Close the bottom end of a prosthetic foot's shock unit against dust and lint. A technician must be able to take the closure out without tools.

Datum: the tube's lower face, on its axis. The tube is Ø35 outside. Its mouth is Ø31.8 and 4.2 mm deep, with a groove of Ø32.7 from 1.9 to 3.5 mm up. One notch, 9 mm wide and 3 high, cuts through the wall.

A shaft of Ø22 sinks 15 mm at each step. At its lowest, a screw head of Ø24 with a 12 mm hexagon hole comes to 2.4 mm above the datum, and a plate of Ø31 to 4.6 mm. The air pushed out must escape through a foam disc, Ø5 x 2.5, which we buy. Sweat and rain splash it. 1,500 a year.

The shaft displaces 380 mm² x 15 mm = 5.7 cm³ of air a step, so the plug has to breathe as well as seal. I mould it in soft polyurethane, which can snap into the groove and lets the bead be stripped out of the mould.

The floor is 1.5 mm thick and stays 0.9 mm below the screw head. The skirt is 4 mm high, 0.6 below the plate, and its inside of Ø28.8 clears the head. A bead of 0.35 mm a side sits in the groove. It slopes both ways, so the plug goes in and comes out by hand.

In the middle a Ø7 boss rises into the screw's hexagon hole, the only place with height to spare. Its Ø4.4 pocket grips the foam disc over a 2 mm vent. A lip 8 mm wide lies in the tube's notch, with 1.5 mm of room above it for a fingernail.

CAD program (FreeCAD, mm):

```python
"""Dust plug."""

import FreeCAD as App
import Part
from FreeCAD import Vector

TUBE_D = 35
MOUTH_D = 31.8
PLUG_GROOVE_H = 1.9
PLUG_GROOVE_W = 1.6
PRY_W = 9
PLUG_WALL, PLUG_H, PLUG_BEAD, PLUG_LAND, PRY_PLAY = 1.5, 4, 0.35, 0.3, 0.5  # soft, with a bead that slopes both ways and a lip for a fingernail
VENT_D, VENT_BOSS_D = 2, 7  # it breathes through a foam filter
FILTER_POCKET_D = 4.4

skirt, crest, boss, pocket = MOUTH_D / 2, MOUTH_D / 2 + PLUG_BEAD, VENT_BOSS_D / 2, FILTER_POCKET_D / 2
ledge = PLUG_GROOVE_H + PLUG_BEAD

section = [(VENT_D / 2, 0), (skirt, 0), (skirt, PLUG_GROOVE_H), (crest, ledge), (crest, ledge + PLUG_LAND), (skirt, PLUG_GROOVE_H + PLUG_GROOVE_W), (skirt - PLUG_BEAD / 2, PLUG_H),
           (skirt - PLUG_WALL, PLUG_H), (skirt - PLUG_WALL, PLUG_WALL), (boss, PLUG_WALL), (boss, PLUG_H), (pocket, PLUG_H), (pocket, PLUG_WALL), (VENT_D / 2, PLUG_WALL)]
wire = Part.makePolygon([Vector(r, 0, z) for r, z in section + section[:1]])
plug = Part.Face(wire).revolve(Vector(0, 0, 0), Vector(0, 0, 1), 360)

corners = [e for e in plug.Edges
           if isinstance(e.Curve, Part.Circle)
           and abs(e.Curve.Center.z - PLUG_WALL) < 1e-4
           and any(abs(e.Curve.Radius - r) < 1e-4 for r in (boss, skirt - PLUG_WALL))]
plug = plug.makeFillet(PLUG_WALL / 3, corners)

# The lip lies in the housing's notch, with room above it for a fingernail
lip_w = PRY_W - 2 * PRY_PLAY
lip = Part.makeBox(lip_w, TUBE_D, PLUG_WALL, Vector(-lip_w / 2, skirt - PLUG_WALL, 0))
lip = lip.common(Part.makeCylinder(TUBE_D / 2, PLUG_WALL))

result = plug.fuse(lip).removeSplitter()
Part.show(result)
```
